The body of a foot pedal. Datum: heel end, underside, mid-plane; y to the toe, z up.

- Treadle axle at y 122, z 56.5, in flanged clip bushes (13.6 mm holes, wall to 1.8 mm). A 4 mm rod, 14 mm away, swings 82.5 to 101.5 degrees below the toe direction.
- Treadle skirts outside, 83 mm apart.
- Rubber stops in 6.4 mm holes at z 57.5, x ±29, y 203.5. A gear arm passes through at x -12 to -6, y 180 to 195. It is lowered in with the treadle, and its tip then reaches back to y 173.5.
- Two 3 mm spring legs, fitted from below, press down 87 N each at x -14.4 and 25.6, y 150, underside z 46.5.
- A heel roof rests on the sides, rising 25.5 degrees from z 26.6 at y 0 to y 104. M4 side screws: y 6.5, z 6/17. The roof's panel also closes the heel, with a tongue 57.4 mm wide between the bottom flanges at y 0 to 2.
- M3 threads: underneath (±32, 29/193), toe face (±29.5, z 29), stops' surface (19, 178.7/210.7).

Stops bear 1,230 N. 3,000 a year.

At 3,000 a year a casting die is hard to pay for, so I fold the body from one 1.5 mm sheet of S355: laser, eight bends, powder coat. It is 80 mm wide, which leaves 1.5 mm to each treadle skirt for the bush flanges and coating.

The deck covers only the toe end, y 150 to 222, where the stops land. Lips at its front and rear stiffen it. Behind it the sides rise as cheeks round the axle, then slope down at 25.5 degrees to carry the roof. Flanges turned in at the bottom and toe give the M3 clinch nuts a seat.

Curved slots 5.5 mm wide clear the swinging rod by 0.75 mm. The gear arm gets a 9 × 24 mm slot, 1.5 mm clear on each side.

The deck's rear lip holds the spring legs. Each slot is open at the bottom, so a leg is lifted in, moved sideways over a 1.5 mm nib and dropped into its seat. The spring's own force keeps it there.

The model, in FreeCAD:

```python
"""Base body."""

import FreeCAD as App
import Part
from FreeCAD import Vector
from math import cos, radians, sin, tan

T, PANEL_T = 1.5, 2
BEND = 0.8  # inside radius, in thicknesses
OUT_R = (BEND + 1) * T
RELIEF = OUT_R + 1  # a bend ends this far from the corner of a box
CLEAR = {2: 2.2, 3: 3.4, 4: 4.5, 6: 6.5}  # through holes, by thread
CLINCH = {3: (4.2, 6.3, 1.5), 4: (5.4, 7.9, 2)}  # self-clinching nuts: hole, body, height
BASE_W, BASE_L, BASE_H = 80, 222, 57.5
HALF = BASE_W / 2
FLANGE_W, FLANGE_END, TOE_FLANGE_W, TOE_FLANGE_Z, FRONT_LIP = 13, 11, 17, 22, 10
DECK_Y, REAR_LIP = 150, 15  # deck over the toe half
PIVOT_Y, PIVOT_Z = 122, 56.5
PANEL_SCREW_Y, PANEL_SCREW_Z, PANEL_PITCH = 6.5, 11.5, 11
PANEL_SCREWS = [(PANEL_SCREW_Y, PANEL_SCREW_Z + side * PANEL_PITCH / 2) for side in (-1, 1)]
FEET = [(x, BASE_L / 2 + y) for x in (-29.5, 29.5) for y in (-95.5, 95.5)]
PLATE_SCREWS = [(x, BASE_L / 2 + y) for x in (-32, 32) for y in (-82, 82)]
TILT, STROKE = 25.5, 19
WEB_Z = 33
BUSH_SEAT = 13.6
ROD_D = 4
ROD_R = 14
ROD_ANGLE = -108
WIRE = 3
COIL_R = 8.5
COIL_PITCH = 3.3
LEG_RISE = 22
COIL_TURNS = 3.5 - (TILT + LEG_RISE) / 360
COIL_L, SPRINGS_X = COIL_PITCH * COIL_TURNS, (-20, 20)
HOOK_W, HOOK_NIB, HOOK_REACH = 3.5, 1.5, 5.5  # the lower leg is lifted through an open slot and over a nib into its seat
PAD_H = 4
PAD_HOLE = 6.4
TOE_PADS = [(x, 203.5) for x in (-29, 29)]  # on the deck
ROOF_Z = WEB_Z - T - PAD_H
ROOF_END = -8
HEEL_H = PIVOT_Z - PIVOT_Y * tan(radians(TILT)) + (ROOF_Z - PANEL_T) / cos(radians(TILT))  # the base's sides end under the roof
MODULE = 0.8
RACK_TEETH = 180
PINION_TEETH = 14
CENTRES = MODULE * (RACK_TEETH + PINION_TEETH) / 2
MESH_ANGLE = -46
RACK_X = -12
RACK_W = 6
RACK_SLOT_Y, RACK_SLOT = 184, (RACK_W + 3, 24, 1)
SHAFT_L = 25
POT_X = RACK_X - 0.5 + SHAFT_L  # with POT_Y, the point that the deck's two M3 threads are set out from
POT_Y = PIVOT_Y + CENTRES * cos(radians(TILT + MESH_ANGLE))
BRACKET_SCREWS = [(6.5, y) for y in (-16, 16)]
CAP_SCREWS = [(x, 29) for x in (-29.5, 29.5)]

XY = App.Rotation()
XZ = App.Rotation(Vector(1, 0, 0), 90)  # normal to -y
YZ = App.Rotation(Vector(1, 1, 1), 120)  # normal to +x


def outline(corners):
    """A face from corners (x, y), or (x, y, radius) where they are rounded."""
    points = [Vector(*corner[:2]) for corner in corners]
    ends, arcs = [], []
    for i, (corner, point) in enumerate(zip(corners, points)):
        if len(corner) == 2:
            ends.append((point, point))
            arcs.append(None)
            continue
        radius = corner[2]
        a = (points[i - 1] - point).normalize()
        b = (points[(i + 1) % len(points)] - point).normalize()
        half = a.getAngle(b) / 2
        start, end = point + a * (radius / tan(half)), point + b * (radius / tan(half))
        middle = point + (a + b).normalize() * (radius / sin(half) - radius)
        ends.append((start, end))
        arcs.append(Part.Arc(start, middle, end).toShape())
    edges = []
    for i, arc in enumerate(arcs):
        edges.append(Part.LineSegment(ends[i - 1][1], ends[i][0]).toShape())
        if arc:
            edges.append(arc)
    return Part.Face(Part.Wire(edges))


def folded(corners):
    """Section of bent sheet. The corners run along its outer face with the metal on their left."""
    points = [Vector(*corner) for corner in corners]
    lefts = [Vector(0, 0, 1).cross(b - a).normalize() for a, b in zip(points, points[1:])]
    near, far = [], []
    for i, (point, a, b) in enumerate(zip(points, lefts[:1] + lefts, lefts + lefts[-1:])):
        other = point + (a + b) * (T / (1 + a.dot(b)))
        bent = 0 < i < len(points) - 1
        near.append((point.x, point.y, OUT_R)[:2 + bent])
        far.append((other.x, other.y, BEND * T)[:2 + bent])
    return outline(near + far[::-1])


def extruded(face, plane, origin, depth):
    """A face laid on a plane through the origin given, and extruded along the plane's normal."""
    solid = face.extrude(Vector(0, 0, depth))
    solid.Placement = App.Placement(Vector(*origin), plane)
    return solid


def discs(points, diameter):
    """Round faces, to cut holes in another face."""
    return [Part.Face(Part.Wire(Part.makeCircle(diameter / 2, Vector(*point)))) for point in points]


def polar(r, angle):
    """Point at a radius and an angle in degrees."""
    return Vector(r * cos(radians(angle)), r * sin(radians(angle)), 0)


def on_base(y, z):
    """Where a point of the resting treadle lies on the base's side."""
    c, s = cos(radians(TILT)), sin(radians(TILT))
    return PIVOT_Y + y * c - z * s, PIVOT_Z + y * s + z * c


top, toe, cheek, crest = BASE_H - RELIEF, BASE_L - RELIEF, DECK_Y - REAR_LIP, on_base(ROOF_END, ROOF_Z - PANEL_T)

# side, with a cheek round the pivot
side = outline([(0, RELIEF), (BASE_L, RELIEF), (BASE_L, TOE_FLANGE_Z - T, 1), (toe, TOE_FLANGE_Z - T), (toe, top), (cheek, top, 2),
                (cheek, crest[1], 12), (*crest, 10), (0, HEEL_H, 1)])
side = side.cut(
    discs([(PIVOT_Y, PIVOT_Z)], BUSH_SEAT)  # bush seat
    + discs(PANEL_SCREWS, CLEAR[4])
    + discs([(toe, TOE_FLANGE_Z - T / 2)], T)  # relief under the toe flange
)
body = extruded(side, YZ, (HALF, 0, 0), -T)

# room for the stop rod's swing
start, end = ROD_ANGLE + TILT - STROKE - 2, ROD_ANGLE + TILT + 2
swing_r = (ROD_D + 1.5) / 2
inner, outer = ROD_R - swing_r, ROD_R + swing_r
swing = Part.Face(Part.Wire([
    Part.Arc(polar(outer, start), polar(outer, (start + end) / 2), polar(outer, end)).toShape(),
    Part.Arc(polar(outer, end), polar(ROD_R, end) + polar(swing_r, end + 90), polar(inner, end)).toShape(),
    Part.Arc(polar(inner, end), polar(inner, (start + end) / 2), polar(inner, start)).toShape(),
    Part.Arc(polar(inner, start), polar(ROD_R, start) + polar(swing_r, start - 90), polar(outer, start)).toShape(),
]))
body = body.cut(extruded(swing, YZ, (HALF, PIVOT_Y, PIVOT_Z), -T))

# bottom flange, cut back at the heel for the panel's tongue
body = body.fuse(extruded(folded([(HALF - FLANGE_W, 0), (HALF, 0), (HALF, RELIEF)]), XZ, (0, 0, 0), -BASE_L))
for x, y in PLATE_SCREWS:
    body = body.cut(Part.makeCylinder(CLINCH[3][0] / 2, T, Vector(x, y, 0)))
width, length = BASE_W - 2 * FLANGE_END, 2 * FEET[0][1]
body = body.cut(Part.makeBox(width, length, T, Vector(-width / 2, -length / 2, 0)))

# toe flange, notched for the deck's front lip
body = body.fuse(
    extruded(folded([(HALF, toe), (HALF, BASE_L), (HALF - TOE_FLANGE_W, BASE_L)]), XY, (0, 0, TOE_FLANGE_Z), top - TOE_FLANGE_Z)
)
width, height = BASE_W - 2 * RELIEF + 1, 2 * FRONT_LIP + 0.5
body = body.cut(Part.makeBox(width, T, height, Vector(-width / 2, BASE_L - T, BASE_H - height / 2)))
for x, z in CAP_SCREWS:
    body = body.cut(Part.makeCylinder(CLINCH[3][0] / 2, T, Vector(x, BASE_L, z), Vector(0, -1, 0)))
body = body.fuse(body.mirror(Vector(0, 0, 0), Vector(1, 0, 0)))

# deck
body = body.fuse(
    extruded(folded([(HALF, top), (HALF, BASE_H), (-HALF, BASE_H), (-HALF, top)]), XZ, (0, toe, 0), toe - DECK_Y - RELIEF)
)
# its two lips
lips = folded([(BASE_L, BASE_H - FRONT_LIP), (BASE_L, BASE_H), (DECK_Y, BASE_H), (DECK_Y, BASE_H - REAR_LIP)])
body = body.fuse(extruded(lips, YZ, (RELIEF - HALF, 0, 0), 2 * (HALF - RELIEF)))

# the rack passes here
width, length, radius = RACK_SLOT
slot = outline([(x * width / 2, y * length / 2, radius) for x, y in ((-1, -1), (1, -1), (1, 1), (-1, 1))])
body = body.cut(extruded(slot, XY, (RACK_X + RACK_W / 2, RACK_SLOT_Y, BASE_H), -T))
for x, y in TOE_PADS:
    body = body.cut(Part.makeCylinder(PAD_HOLE / 2, T, Vector(x, y, BASE_H - T)))
for x, y in BRACKET_SCREWS:
    body = body.cut(Part.makeCylinder(CLINCH[3][0] / 2, T, Vector(POT_X + x, POT_Y + y, BASE_H - T)))

# hooks for the springs' lower legs
w, high = HOOK_W / 2, HOOK_NIB + HOOK_W
hook = outline([(w, 0, 1), (w, high, 1), (-HOOK_REACH - w, high, 1), (-HOOK_REACH - w, -REAR_LIP),
                (w - HOOK_REACH, -REAR_LIP), (w - HOOK_REACH, HOOK_NIB, 0.8), (-w, HOOK_NIB, 0.4), (-w, 0, 1)])
for x in SPRINGS_X:
    body = body.cut(extruded(hook, XZ, (x + COIL_L / 2, DECK_Y, PIVOT_Z - COIL_R - WIRE / 2), -T))

result = body.removeSplitter()
Part.show(result)
```
